- Carries the sliding vanes of both stages of a vacuum pump, and drives its oil pump.
- Datum: shaft axis; x = 0 at the front joint, +x to the motor.
- Grey iron chambers: bore 80, x −100 to −20, centre 8 below the axis; bore 58, x −160 to −120, centre 5.97 below. The rotor nearly touches each at the top. Floor corners R0.2.
- Plain bearings: bore 46, x −120 to −103; bore 30, x −12.7 to 0. Oil arrives at x = −116, mostly for the smaller chamber.
- Seals: for shaft 30 at x −19.7 to −12.7; for shaft 20 at x 18 to 25.
- Vanes 6.95 thick, a pair in each chamber. Oil blade 4.95 thick, x 0 to 8, in a bore of 31, centre 1.9 to the side of the axis; from x = 8 to 14 the housing clears the shaft with a bore of 27.4.
- Coupling: bore 14, x 30 to 46, key 5 × 5 × 12.
- 5 N·m at 1,440 rpm; gas load 870 N and 330 N on the stages; 65 °C.
- 3,000 a year.

Gaps of 0.05 have to survive heating inside iron chambers, so the rotor is iron too. Ductile iron stands the slots and the keyseat better than grey. One piece, turned from bar and ground between centres, keeps both stages on one axis.

Diameters of 63.9 and 45.95 leave about 0.05 at the top of each bore. The large body has 0.04 at each end. The small end has 0.08, so the larger, oiled face takes the thrust. A 0.3 chamfer clears the chamber's corner.

The 46 bearing runs on the same diameter as the small stage, so the rotor slides in from one side. The journals carry a little over 1 MPa. A groove at x = −116 leaves a 2.5 land toward the small chamber and 11.5 the other way, which sends most of the oil to the small one.

The vane slots are 7 wide and go right through. The small stage's is open at the rotor's rear end, so a 7 mm disc cutter fed across that end makes it, with a square floor. The large stage's is closed at both ends by the journals. A 7 mm end mill alone would leave R3.5 there and keep the square-ended vanes out, so this slot is milled, then broached square. The oil blade's slot needs the same. At 5 N·m the 14 mm end, counted as the 11 mm left under the keyseat, sees 19 MPa in torsion.

The model, in FreeCAD:

```python
"""Rotor."""

import FreeCAD as App
import Part
from FreeCAD import Vector

HV_ROTOR = 64
HV_L = 80
HV_WALL = 20
LV_ROTOR = 46
LV_L = 40
LV_WALL = 20
HV_END = -HV_WALL - HV_L
LV_FLOOR = HV_END - LV_WALL
LV_END = LV_FLOOR - LV_L
JOURNAL, SEAL_LAND, SHAFT_END_D, SEAL_LAND_X, HUB_X = 30, 20, 14, 14, 30
BEARING_PLAY, PLAY, TOP_GAP = 0.05, 0.04, 0.05  # on the journals' diameters; at each HV rotor face; between HV rotor and bore
CORNER_BREAK = 0.3  # on rotor and vanes, to clear the R0.2 that the boring tool leaves at each chamber's floor
SLOT = 7
OIL_ROTOR = 27
OIL_L = 8
BLADE_T = 5
OIL_GROOVE_X, OIL_GROOVE_D, OIL_GROOVE_W = LV_FLOOR + 4, 43, 3
HUB_L = 16
SHAFT_END = HUB_X + HUB_L
KEY_B, KEY_L, KEY_DEEP = 5, 12, 3


def disc(d, x0, x1):
    return Part.makeCylinder(d / 2, x1 - x0, Vector(x0, 0, 0), Vector(1, 0, 0))


ROTOR_STEPS = [(LV_ROTOR - BEARING_PLAY, LV_END + 2 * PLAY, HV_END + PLAY), (HV_ROTOR - 2 * TOP_GAP, HV_END + PLAY, -HV_WALL - PLAY),
               (JOURNAL - BEARING_PLAY, -HV_WALL - PLAY, -0.2), (OIL_ROTOR, -0.2, SEAL_LAND_X), (SEAL_LAND, SEAL_LAND_X, HUB_X), (SHAFT_END_D, HUB_X, SHAFT_END)]
KEY_X = HUB_X + HUB_L / 2

discs = [disc(d, x0, x1) for d, x0, x1 in ROTOR_STEPS]
rotor = discs[0].multiFuse(discs[1:]).removeSplitter()
for steps, size in ((ROTOR_STEPS[1:2], CORNER_BREAK), (ROTOR_STEPS[2:], 0.8)):
    edges = [e for e in rotor.Edges if isinstance(e.Curve, Part.Circle)
             and any(abs(e.Curve.Radius - d / 2) + abs(e.Curve.Center.x - x) < 0.01 for d, _, x in steps)]
    rotor = rotor.makeChamfer(size, edges)

groove_x0, groove_x1 = OIL_GROOVE_X - OIL_GROOVE_W / 2, OIL_GROOVE_X + OIL_GROOVE_W / 2
rotor = rotor.cut(disc(HV_ROTOR, groove_x0, groove_x1).cut(disc(OIL_GROOVE_D, groove_x0, groove_x1)))
for width, x0, x1 in ((SLOT, HV_END, -HV_WALL), (SLOT, LV_END, LV_FLOOR), (BLADE_T, 0, OIL_L)):
    rotor = rotor.cut(Part.makeBox(x1 - x0, width, 2 * HV_ROTOR, Vector(x0, -width / 2, -HV_ROTOR)))

key_z = SHAFT_END_D / 2 - KEY_DEEP
r = KEY_B / 2
x0, x1 = KEY_X - KEY_L / 2 + r, KEY_X + KEY_L / 2 - r
keyway = Part.Wire([
    Part.LineSegment(Vector(x0, -r, key_z), Vector(x1, -r, key_z)).toShape(),
    Part.Arc(Vector(x1, -r, key_z), Vector(x1 + r, 0, key_z), Vector(x1, r, key_z)).toShape(),
    Part.LineSegment(Vector(x1, r, key_z), Vector(x0, r, key_z)).toShape(),
    Part.Arc(Vector(x0, r, key_z), Vector(x0 - r, 0, key_z), Vector(x0, -r, key_z)).toShape(),
])
rotor = rotor.cut(Part.Face(keyway).extrude(Vector(0, 0, KEY_B)))

result = rotor
Part.show(result)
```
